- The last bend of a robot arm: it holds two motor-and-gear units at right angles.
- Datum: the point where their axes cross. Unit A seats 30 mm along its axis, unit B 75 mm along its own, both facing outward.
- Each unit has a 44 mm body that reaches 40 mm behind its seat, a 56 mm gear ring ahead of it, and six M2.5 screws on a 50 mm circle that enter 5 mm.
- Trim rings begin 12 mm ahead of A's seat and 22 mm ahead of B's.
- A cable tie goes round B's barrel, 64 mm across, 7 to 11 mm ahead of its seat.
- Leads with plugs run between the units' rear ends. A's rear must be reachable for service.
- Each unit gives up to 20 Nm. Indoors, wiped. 200 a year.

Two crossing hollow barrels are slow to mill from solid, and 200 a year does not pay for a die. Sand casting in A356 round a single core forms both rooms and the 40 mm passage that joins them for the leads.

Only what must be true is machined: the two seats with their 44 mm bores and screw holes, and the seam for a cap behind unit A. The cored rooms are 48 mm across, so a slightly shifted core still clears the 44 mm bodies.

A's barrel is 62 mm outside, B's 64. Round the gear rings, bored to 56.6 mm, that leaves 2.7 and 3.7 mm of wall.

At 20 Nm each M2.5 screw carries 20 / 0.025 / 6 = 133 N across its joint. The threads are 6 mm deep, so the screws have their full 5 mm.

The cap's seam crosses A's axis 49 mm behind the seat, slanted by 23°, and takes two M2 screws. The casting is painted.

CAD program (FreeCAD, mm):

```python
"""Wrist."""

import math
import FreeCAD as App
import Part
from FreeCAD import Vector

PITCH = {2: 0.4, 2.5: 0.45}
CORE = {2: 1.6, 2.5: 2.05}
LEAD = 0.3
BOARD_T = 1.6
BOARD_SPACER = 7
SEAT_DEPTH = 12

# The size 14 joint cartridge. z = 0 is its seat in the link, +z is toward the output
ring_d = 56  # the gear's fixed ring
fix_pcd = 50
fix_n = 6
fix_m = 2.5
fix_in = 5  # how far those screws enter the casting
housing_d = 44
stator_l = 14
brake_h = 6

STATOR_Z = -4
BEARING_W = 4
SPACER_L = 1.5
SHIELD_T = 0.8
wall_z = STATOR_Z - stator_l - SPACER_L
shield_z = wall_z - BEARING_W - 1 - brake_h - SHIELD_T
board_top = shield_z - BOARD_SPACER - BOARD_T


def frame(origin, x, z):
    return App.Placement(origin, App.Rotation(x, z.cross(x), z, "ZXY"))


# The round parts of the casting that hold one cartridge each, in that cartridge's coordinates
J5 = frame(Vector(0, 30, 0), Vector(-1, 0, 0), Vector(0, 1, 0))
J5_D, J5_MOUTH = 62, 12
J5_BACK = -49  # where the cap's seam crosses the axis
J5_SLANT = 23
J6 = frame(Vector(75, 0, 0), Vector(0, 0, 1), Vector(1, 0, 0))
J6_D, J6_MOUTH = 64, 22
J6_BACK = -75
ROOM_D = 48

seam = J5 * App.Placement(Vector(0, 0, J5_BACK), App.Rotation(Vector(0, 1, 0), 180 - J5_SLANT))
cap_screws = [seam * App.Placement(Vector(0, s * ((J5_D + ROOM_D) / 4 - 0.3), 0), App.Rotation()) for s in (1, -1)]


def outline(corners):
    """A closed wire through corners (radius, z)."""
    points = [Vector(r, 0, z) for r, z in corners]
    return Part.makePolygon(points + points[:1])


def spin(wire, at):
    """Revolves a wire in the XZ plane about the z axis of at."""
    solid = Part.Face(wire).revolve(Vector(0, 0, 0), Vector(0, 0, 1), 360)
    return solid.transformed(at.toMatrix())


def circle_of(pcd, count, at):
    """Places on a bolt circle; each one's z points out of the work."""
    places = []
    for k in range(count):
        turn = App.Placement(Vector(0, 0, 0), App.Rotation(Vector(0, 0, 1), k * 360 / count))
        places.append(at * turn * App.Placement(Vector(pcd / 2, 0, 0), App.Rotation()))
    return places


def bore(places, d, depth):
    return [Part.makeCylinder(d / 2, depth, Vector(0, 0, -depth)).transformed(p.toMatrix()) for p in places]


def tap(places, m, depth):
    """Blind tapped holes: the drill goes three pitches further than the thread."""
    return bore(places, m, depth) + bore(places, CORE[m], depth + 3 * PITCH[m])


def barrel_room(at, end):
    """The cored room behind a cartridge's seat."""
    neck = housing_d / 2 - 2
    return spin(outline([
        (0, end),
        (ROOM_D / 2, end),
        (ROOM_D / 2, -SEAT_DEPTH - (ROOM_D / 2 - neck)),
        (neck, -SEAT_DEPTH),
        (0, -SEAT_DEPTH),
    ]), at)


def cartridge_seat(at, mouth):
    """Recess, pilot bore and screw ring for a cartridge."""
    recess = spin(outline([
        (0, -SEAT_DEPTH - 3),
        (housing_d / 2, -SEAT_DEPTH - 3),
        (housing_d / 2, -LEAD),
        (housing_d / 2 + LEAD, 0),
        (ring_d / 2 + 0.3, 0),
        (ring_d / 2 + 0.3, mouth + 1),
        (0, mouth + 1),
    ]), at)
    return [recess] + tap(circle_of(fix_pcd, fix_n, at), fix_m, fix_in + 1)


def wrist_spout():
    """A cone that runs into a cylinder through an arc of radius 200."""
    r, z, bend = J6_D / 2, J6_BACK + 44, 200
    turn = math.atan2(3, 44)
    reach = bend * math.tan(turn / 2)
    start = Vector(r - reach * math.sin(turn), 0, z - reach * math.cos(turn))
    middle = Vector(r - bend + bend * math.cos(turn / 2), 0, z + reach - bend * math.sin(turn / 2))
    end = Vector(r, 0, z + reach)
    arc = Part.Arc(start, middle, end).toShape()
    rest = Part.makePolygon([
        end,
        Vector(r, 0, J6_MOUTH),
        Vector(0, 0, J6_MOUTH),
        Vector(0, 0, J6_BACK),
        Vector(r - 3, 0, J6_BACK),
        start,
    ])
    return Part.Wire([arc] + rest.Edges)


# Both barrels, cut off at the cap's seam
barrel_end = J5_BACK - J5_D / 2 * math.tan(math.radians(J5_SLANT)) - 2
barrel = Part.makeCylinder(J5_D / 2, J5_MOUTH - barrel_end, Vector(0, 0, barrel_end)).transformed(J5.toMatrix())
part = spin(wrist_spout(), J6).fuse(barrel).removeSplitter()
part = part.cut(Part.makeBox(200, 200, 100, Vector(-100, -100, 0)).transformed(seam.toMatrix()))

# The core of the casting: both rooms, and the cable way between them
cuts = [barrel_room(J5, barrel_end - 2), barrel_room(J6, board_top - 5)]
cuts += bore([J6 * App.Placement(Vector(0, 0, -40), App.Rotation())], 40, 30)

cuts += cartridge_seat(J5, J5_MOUTH)
cuts += tap(cap_screws, 2, 5)
cuts += cartridge_seat(J6, J6_MOUTH)
for tool in cuts:
    part = part.cut(tool)

result = part.removeSplitter()
Part.show(result)
```
